Inside a robot's hull, one tray carries 2.3 kg of electrical modules and must go in as a finished unit from the front (-x), because nobody can reach its rear; 60 are needed a year. In (x, y) from mid-robot, it rests 14 mm above the floor on M6 threaded bosses at (-105, ±180) and on studs at (187, ±160), which have an 8 mm neck 4.4 mm high under a 15 mm head. M4 screw pairs, spaced along x, hold two drivers (152 mm apart, centred at 105, ±120), converters (86 at 70, 0; 70 at -30, 165), contactor (62 at -25, -163), fuses (92 at -50, -110), radio (112 at -50, 115), diode (38 at -89, -156) and busbar (82 at 85, -56), and a circuit board takes six M3 at x -88 and -12, y 0 and ±74.

Since the rear can't be reached, the rear fixing must catch by itself. I cut two slots in the rear edge that open toward the studs. They are wide at the mouth and close to 9.4 mm round the 8 mm neck. The shelf slides back under the stud heads, and two M6 screws at the front hold it.

The 4.4 mm neck allows a 4 mm plate with 0.4 mm to spare. In 4 mm, M4 threads get more than five turns, so every module screws straight into the shelf and no nuts are needed underneath, where no hand could hold them.

I choose 6061-T6 aluminium: the plate weighs 1.3 kg, where steel would weigh about 3.7. It is laser cut flat, 310 x 384 mm, with 8 mm corner radii so it does not catch on cables going in. The 18 M4 and six M3 holes are then tapped.

The model, in CadQuery:

```python
"""Equipment shelf."""

import math
import cadquery as cq


def toward(start, length, degrees):
    return (start[0] + length * math.cos(math.radians(degrees)), start[1] + length * math.sin(math.radians(degrees)))


SHELF_T = 4
SHELF_X, SHELF_SIZE = 38, (310, 384)
SHELF_SCREWS, SHELF_STUDS = [(-105, -180), (-105, 180)], [(187, -160), (187, 160)]
MODULES = {"Motor driver": ((140, 90, 40), [(105, -120), (105, 120)]), "Converter 24 V": ((74, 74, 32), [(70, 0)]),
           "Converter 12 V": ((58, 40, 22), [(-30, 165)]), "Contactor": ((50, 46, 56), [(-25, -163)]),
           "Fuse holder": ((80, 54, 30), [(-50, -110)]), "Radio": ((100, 46, 28), [(-50, 115)]),
           "Charge diode": ((26, 28, 20), [(-89, -156)]), "Busbar": ((70, 22, 16), [(85, -56)])}
BOARD_AT = (-50, 0)
BOARD_HOLES = [(x, y) for x in (-38, 38) for y in (-74, 0, 74)]


def stud_slot(r, end, end_r):
    """A slot that widens from radius r at the origin to end_r at x = end."""
    lean = math.degrees(math.acos((r - end_r) / end))
    return (
        cq.Workplane("XY")
        .moveTo(*toward((0, 0), r, lean))
        .threePointArc((-r, 0), toward((0, 0), r, -lean))
        .lineTo(*toward((end, 0), end_r, -lean))
        .threePointArc((end + end_r, 0), toward((end, 0), end_r, lean))
        .close()
        .extrude(SHELF_T)
    )


def module_screws(name):
    size, places = MODULES[name]
    return [(x + k * (size[0] / 2 + 6), y) for x, y in places for k in (-1, 1)]


shelf = (
    cq.Workplane("XY")
    .center(SHELF_X, 0)
    .rect(*SHELF_SIZE)
    .extrude(SHELF_T)
    .edges("|Z")
    .fillet(8)
    .faces(">Z")
    .workplane(origin=(0, 0, 0))
    .pushPoints(SHELF_SCREWS)
    .hole(7)
    .pushPoints([point for name in MODULES for point in module_screws(name)])
    .hole(4)
    .pushPoints([(BOARD_AT[0] + x, BOARD_AT[1] + y) for x, y in BOARD_HOLES])
    .hole(3)
)
for x, y in SHELF_STUDS:
    shelf = shelf.cut(stud_slot(4.7, 12, 7).translate((x, y, 0)))

result = shelf
```
